Below its lifting eyes, an underwater vehicle has to hold the slack tail of its tether against a steel post, so that the tail can't flap or chafe.

The tether is 16 mm thick with a soft sheath, and has an optical fibre inside that must not be crushed, however hard the screws are tightened. It runs upright, 20 mm off the post's flat face. The post is 12 mm thick and has two M8 threads, 46 mm apart, with the tether midway between them. The room from 50 mm above those threads belongs to the shackles.

A grip higher up takes the pull, so only the tail's own weight and sway are left. The tail leaves at a slant at both ends. Seawater. Each vehicle uses two of this piece, 24 a year.

The fibre decides this part: the squeeze must come from the shape and not from the screws. Two equal halves close face to face round a 15 mm bore, so the 16 mm sheath is pressed by 1 mm and no more.

Each half is milled from acetal, which is smooth against the sheath and doesn't corrode. It is 70 mm wide and 20 mm thick, which puts the tether's axis the required 20 mm off the post. Two 9 mm holes, 46 mm apart, let the same screws pass both halves into the post. Between hole and bore there are 11 mm of solid plastic.

The half is 50 mm long, so it ends 25 mm above the screws, clear of the shackle. All edges at its ends are rounded by 4 mm. At the bore this makes a bell mouth, so the slanting tail doesn't bend over a sharp edge.

The part in CadQuery (millimetres):

```python
"""Tether clamp. Its halves close on each other, so the sheath is squeezed by a set amount and the fibre is spared; the bore opens out at both ends.
This is one half. The origin lies on the tether's axis, level with the screws, and z points up; the halves meet at y = 0, and the inner one lies against the post with its face at y = 20."""

import cadquery as cq

SIDES = (-1, 1)  # either side of the tether
CLEAR = {3: 3.4, 4: 4.5, 5: 5.5, 6: 6.6, 8: 9, 10: 11, 12: 13}
TAIL_CLAMP = (70, 20, 50)
TAIL_BORE = 15
TAIL_SCREW = 23
BELL_MOUTH = 4


w, t, high = TAIL_CLAMP
bore = cq.Workplane("XY").circle(TAIL_BORE / 2).extrude(high / 2, both=True)

result = (
    cq.Workplane("XY")
    .box(w, t, high, centered=(True, False, True))
    .edges("|Z and >Y")
    .fillet(6)
    .cut(bore)
    .faces("<Z or >Z")
    .edges()
    .fillet(BELL_MOUTH)
    .copyWorkplane(cq.Workplane("XZ"))
    .pushPoints([(s * TAIL_SCREW, 0) for s in SIDES])
    .hole(CLEAR[8], t)
)
```
